An 11.8 kg autoclave lid swings through 95° on this pin, several times a day. Positions along the pin are from the middle of the hinge.

- Two fixed ears, 8 mm thick, have their outer faces at ±56 mm. Their slots are 10.3 mm wide, and the pin slides up and down in them by 3.5 mm.
- Two cheeks of the lid lie between them, from ±39.5 to ±47.5 mm, with 10 mm holes.
- A plastic mandrel, 77.5 mm long with a 10.2 mm bore, sits on the pin between the cheeks and carries the lid's spring. Through it the spring presses on the pin with up to 920 N, about 35 mm to one side of the middle.
- The pin goes in last, from the right, with the lid held upright. It must not work out, yet must come out for service.
- Steam, spills and ethanol; greased with anti-seize.
- 2,000 a year.

The pin is 9.8 mm in diameter, which leaves 0.2 mm in the cheeks' holes and 0.5 mm in the ears' slots, so it turns and slides freely.

For strength I take the spring's whole 920 N on the nearer ear, whose middle is 17 mm away: 920 x 17 / (π x 9.8³ / 32) = 170 MPa. That is a high estimate, and still below the 205 MPa at which even soft 304 yields.

Stainless 304 suits the wet, and wire of it can be cold-headed. The 14 mm head is upset from the pin's own wire, where turning would cut the whole length down from 14 mm bar. The head is low and rounded, 3 mm high.

At the other end a groove is rolled for a standard 8 mm clip, which comes off for service. It starts 0.3 mm beyond the ear, so the clip never pinches the hinge. The groove narrows the pin to 8 mm, but outside the ears, where nothing bends it. A 0.5 mm chamfer helps the end find the holes.

The model, in FreeCAD:

```python
"""Hinge pin, along z: z = 0 is under its head, on the right ear's outer face, and the middle of the hinge is at z = -56."""

import FreeCAD as App
import Part
from FreeCAD import Vector

PIN_D = 9.8
PIN_HEAD_D = 14
PIN_HEAD_H = 3
PIN_TAIL = 4
CLIP_D, CLIP_T, CLIP_PLAY = 8, 1, 0.3  # DIN 6799 clip 8
MANDREL_L = 77.5
MANDREL_PLAY = 0.75
HINGE_PLAY = 0.5
CHEEK_W = 8
EAR_W = 8
SPRING_BAY = MANDREL_L + 2 * MANDREL_PLAY
TONGUE_W = SPRING_BAY + 2 * CHEEK_W
HINGE_W = TONGUE_W + 2 * (HINGE_PLAY + EAR_W)


def ring(outer, inner, height):
    return Part.makeCylinder(outer / 2, height).cut(Part.makeCylinder(inner / 2, height))


grip = HINGE_W
length = grip + PIN_TAIL

head = Part.makeCylinder(PIN_HEAD_D / 2, PIN_HEAD_H)
top = [e for e in head.Edges if e.CenterOfMass.z > PIN_HEAD_H - 0.01]
head = head.makeFillet(PIN_HEAD_H - 0.5, top)

pin = Part.makeCylinder(PIN_D / 2, length, Vector(0, 0, -length))
tip = [e for e in pin.Edges if e.CenterOfMass.z < -length + 0.01]
pin = pin.makeChamfer(0.5, tip)

part = head.fuse(pin).removeSplitter()
groove = ring(PIN_HEAD_D, CLIP_D, CLIP_T + 0.05)
groove.translate(Vector(0, 0, -grip - CLIP_PLAY - CLIP_T - 0.05))

result = part.cut(groove)
Part.show(result)
```
